Please design the leg of a pallet conveyor section. Heights are from the floor. A levelling foot with its seat takes up the lowest 95 mm. An arm 80 mm square comes in from the rail at 566 mm, centre height, and brings 2 kN from a line 110 mm inside the leg's middle. A cross tie, 80 mm square, meets the same side at 230 mm, and a lengthwise one meets the neighbouring side at 135 mm. Pallets pass over the leg at 650 mm, and a closing plate of 19 mm still goes on top. One leg in the cell also carries a switch box of about 10 kg on its outer side; the box has two M6 clearance holes, at 215 and 415 mm. That leg's inside can't be reached once the ends are closed. Eight per cell, 480 a year.

The load is light: 2 kN at 110 mm gives 0.22 kN m. A mild steel tube of 80 x 80 x 3 mm, with a section modulus of about 22 cm³, sees 10 MPa. The 80 mm side also gives the arm and ties a face of their own width to be welded to.

The tube is sawn to 519 mm. It then stands from 95 to 614 mm, and with its closing plate ends at 633, below the pallets.

For the switch box there are two 9 mm holes in one wall, 120 and 320 mm from the lower end. They take M6 blind rivet nuts, since a 3 mm wall holds too few turns of thread and no nut can be held inside. Every leg gets the holes, so there is one kind of leg.

The part in FreeCAD (millimetres):

```python
"""Conveyor leg; z = 0 is its lower end, 95 mm above the floor."""

import FreeCAD as App
import Part
from FreeCAD import Vector


def rounded_bar(w, h, r, length):
    bar = Part.makeBox(w, h, length, Vector(-w / 2, -h / 2, 0))
    upright = [e for e in bar.Edges if abs(e.CenterOfMass.z - length / 2) < 1e-6]
    return bar.makeFillet(r, upright)


def box_tube(w, h, wall, length):
    outside = rounded_bar(w, h, 2 * wall, length)
    inside = rounded_bar(w - 2 * wall, h - 2 * wall, wall, length)
    return outside.cut(inside)


TUBE = (80, 80, 3)
POST_Z = (95, 614)
SWITCH_BOX_SCREWS = [Vector(-185, y, 0) for y in (-100, 100)]
LEG_SCREWS_Z = [220 + p.y for p in SWITCH_BOX_SCREWS]
RIVET_NUT = (9, 14)

w, h, wall = TUBE
length = POST_Z[1] - POST_Z[0]

holes = [Part.makeCylinder(RIVET_NUT[0] / 2, wall + 2, Vector(w / 2 + 1, 0, z), Vector(-1, 0, 0))
         for z in LEG_SCREWS_Z]

result = box_tube(w, h, wall, length).cut(holes)
Part.show(result)
```
